In a bench syringe pump a lead screw draws a pusher along two rods, and this piece carries the screw's thrust bearing and the rods' left ends. From the screw's axis (y back, z up) and the piece's left face, against which a spacer block lies, the 19 x 6 mm bearing (inner ring 10.2 mm outside) stands 2 mm out to the left; 5.95 mm rods end flush at y ±21, z 5.5; a 4.95 mm stop rod slides through at (-21, -4.5); M3 tie screws with 5.5 x 3 mm heads run left at (13, 6.5) and (16.5, -2); and a base at z -16 offers M3 screws from below at y ±12, 3 mm in. The screw pulls right with 100 N, or an estimated 260 N at a blocked line, the pusher stops flat against the right face, plungers pass above z 13, ethanol is wiped over everything, and 500 are needed yearly.

The screw pulls to the right, so the bearing goes in from the left and rests against a lip. A 4 mm seat and a 2 mm lip make the plate 6 mm thick. At 260 N the lip shears at 260 / (π × 19 × 2) = 2.2 MPa. Its 11.5 mm bore clears the turning inner ring by 0.65 mm.

The plate is milled from 6061 and anodised black. Bearing seat and 6 mm rod holes are cut in one set-up, because the rods have only 0.05 mm of play and would bind if the holes were out of line. The width of 55 mm leaves 3.5 mm of metal outside each rod.

The tie screws' heads sink 3.2 mm, so the pusher meets a plain face and not the heads. The stop rod gets a free 6.5 mm hole, as it only passes through. Two M3 threads 8 mm deep hold the foot. The top, at 11.5 mm, stays clear of the plunger.

The part in build123d (millimetres):

```python
"""Left support."""

from build123d import *

M3_CLEAR = 3.4
AXIS_RISE = 21
HALF, BASE_T = 27.5, 5
BASE_TOP = BASE_T - AXIS_RISE
LEFT_X, RIGHT_X, SUPPORT_T, SUPPORT_TOP, SUPPORT_CHAMFER = -41, 76, 6, 11.5, 1.5
RIGHT_T = 8
SUPPORT_SCREW_Y = 12
LEFT_SCREWS, RIGHT_SCREWS = ([(x, i * SUPPORT_SCREW_Y) for i in (-1, 1)] for x in (LEFT_X + SUPPORT_T / 2, RIGHT_X + RIGHT_T / 2))
ROD_HOLE = 6
RODS = [(-21, 5.5), (21, 5.5)]
STOP_AT = (-21, -4.5)
STOP_CLEAR = 6.5
TIES, TIE_SINK = [(13, 6.5), (16.5, -2)], 3.2
THRUST_D = 19
THRUST_SEAT = 4
BEARING_LIP = 11.5
CAP_SINK_D = 6


def steps(*corners):
    """Half the section of a turned piece, from (diameter, z) corners."""
    with BuildSketch(Plane.XZ) as section:
        Polygon(*[(d / 2, z) for d, z in corners], align=None)
    return section.sketch


def tapped(size, depth, core):
    """A blind thread to its depth, with the drilled hole three pitches deeper."""
    end = depth + 3 * (size - core)
    with BuildPart() as hole:
        revolve(steps((0, 0), (size, 0), (size, -depth), (core, -depth), (core, -end), (0, -end - 0.3 * core)), Axis.Z)
    return hole.part


def chamfered(half, low, top, corner):
    """An upright section with its two upper corners cut off."""
    with BuildSketch() as section:
        with Locations((0, low)):
            Rectangle(2 * half, top - low, align=(Align.CENTER, Align.MIN))
        chamfer(section.vertices().group_by(Axis.Y)[-1], corner)
    return section.sketch


def support(thickness):
    outline = chamfered(HALF, BASE_TOP, SUPPORT_TOP, SUPPORT_CHAMFER)
    with BuildPart() as plate:
        with BuildSketch(Plane.YZ):
            add(outline)
            with Locations(RODS):
                Circle(ROD_HOLE / 2, mode=Mode.SUBTRACT)
            with Locations(STOP_AT):
                Circle(STOP_CLEAR / 2, mode=Mode.SUBTRACT)
        extrude(amount=thickness)
    return plate.part


plate, thread = support(SUPPORT_T), tapped(3, 8, 2.5)
with BuildPart() as left:
    add(plate)
    with Locations(Rot(Y=-90)):
        CounterBoreHole(BEARING_LIP / 2, THRUST_D / 2, THRUST_SEAT)
    with Locations(Plane.YZ.offset(SUPPORT_T)), Locations(TIES):
        CounterBoreHole(M3_CLEAR / 2, CAP_SINK_D / 2, TIE_SINK)
    with Locations([Pos(x - LEFT_X, y, BASE_TOP) * Rot(X=180) for x, y in LEFT_SCREWS]):
        add(thread, mode=Mode.SUBTRACT)

result = left.part
```
